Please design the plate between a robot's last reducer and whatever tool the customer bolts on.

Toward the tool it must offer ISO 9409-1-40-4-M6: a 50 mm spigot, a 25 mm H7 recess, and four M6 threads and a 6 mm pin hole on a 40 mm circle.

Heights count from the reducer's output face, toward the tool. That face is 65.96 mm across and has twelve M3 threads on a 59 mm circle. The fixed housing round it ends at −3. The turning input shaft in its centre is 26 mm across and ends at −1. A fixed sheet bracket stands 48 mm from the axis on one side.

Loads: 20 kg, moments of 40 N·m across the axis, and 56 N·m peak torque about it. The fitter sets the axis zero with a gauge that has 4 mm pins. Paint mist settles on it. Annual quantity 400.

Two bolt circles have to fit in one thin plate. The reducer's M3 screws, on 59 mm, fall just outside the 50 mm spigot. I let them in from the tool side and sink their heads below the 6 mm ledge round it, so the standard face stays free.

Twelve M3 screws at about 3.8 kN each, with a friction of 0.1 at 29.5 mm, hold 134 N·m against the 56 N·m peak.

A 2 mm deep recess in the back fits over the 66 mm output face and centres the flange, and its rim stays 1 mm off the fixed housing. A shallow pocket clears the input shaft. The tool face is at 12, which gives the M6 threads their full 12 mm.

The outside is 92 mm, 2 mm short of the bracket. A 4 mm hole in the rim takes the gauge.

C45 is used because tools are changed often, and steel threads bear that. It is turned, drilled, tapped and reamed, then blackened.

The part in CadQuery (millimetres):

```python
"""Tool flange."""

from math import radians, tan
import cadquery as cq

CLEARANCE = 3.4  # ISO 273, M3
HEAD = 5.5  # ISO 4762, M3

EDGE = 0.5  # of turned pieces
SLIP = 0.04
DRILL_POINT = 118
ZERO_HOLE = (4, 6)
UNIT_OUTPUT, UNIT_SHAFT = 66, 26
OUTPUT_BOLTS_D, OUTPUT_BOLTS_GRIP = 59, 2.8
TOOL_FLANGE_THICK = 12
TOOL_FLANGE_D, TOOL_SPIGOT, TOOL_RECESS, TOOL_PIN = 92, 50, 25, (20, 0)
TOOL_ZERO = (0, TOOL_FLANGE_D / 2, 2)
TOOL_PIN_D = 6
TOOL_BOLTS_D, TOOL_BOLT = 40, 6
RIM_TOP = 6

shaft_r = (UNIT_SHAFT + 3) / 2
output_r = UNIT_OUTPUT / 2
flange_r = TOOL_FLANGE_D / 2
spigot_r = (TOOL_SPIGOT - SLIP) / 2
recess_r = TOOL_RECESS / 2

# A turned profile (r, z), with its square outside corners chamfered
flange = (
    cq.Workplane("XZ")
    .polyline([
        (0, 2),
        (shaft_r, 2),
        (shaft_r, EDGE), (shaft_r + EDGE, 0),
        (output_r, 0),
        (output_r, -2 + EDGE), (output_r + EDGE, -2),
        (flange_r - EDGE, -2), (flange_r, -2 + EDGE),
        (flange_r, RIM_TOP - EDGE), (flange_r - EDGE, RIM_TOP),
        (spigot_r, RIM_TOP),
        (spigot_r, TOOL_FLANGE_THICK - EDGE), (spigot_r - EDGE, TOOL_FLANGE_THICK),
        (recess_r + EDGE, TOOL_FLANGE_THICK), (recess_r, TOOL_FLANGE_THICK - EDGE),
        (recess_r, RIM_TOP),
        (0, RIM_TOP),
    ])
    .close()
    .revolve(360, (0, 0, 0), (0, 1, 0))
)

# Clearance holes, counterbored down to the heads' seat
flange = (
    flange.copyWorkplane(cq.Workplane("XY", origin=(0, 0, RIM_TOP)))
    .polarArray(OUTPUT_BOLTS_D / 2, 0, 360, 12)
    .cboreHole(CLEARANCE, HEAD + 1, RIM_TOP - OUTPUT_BOLTS_GRIP)
)

# Tool bolts and pin
flange = (
    flange.copyWorkplane(cq.Workplane("XY", origin=(0, 0, TOOL_FLANGE_THICK)))
    .polarArray(TOOL_BOLTS_D / 2, 45, 360, 4)
    .hole(TOOL_BOLT)
)
flange = (
    flange.copyWorkplane(cq.Workplane("XY", origin=(0, 0, TOOL_FLANGE_THICK)))
    .pushPoints([TOOL_PIN])
    .hole(TOOL_PIN_D)
)

# Zero hole, drilled into the rim
zero_d, zero_depth = ZERO_HOLE
zero_hole = (
    cq.Workplane("XY", origin=TOOL_ZERO)
    .polyline([
        (0, -zero_depth - zero_d / 2 / tan(radians(DRILL_POINT / 2))),
        (zero_d / 2, -zero_depth),
        (zero_d / 2, 0),
        (0, 0),
    ])
    .close()
    .revolve(360, (0, 0, 0), (0, 1, 0))
)

result = flange.cut(zero_hole)
```
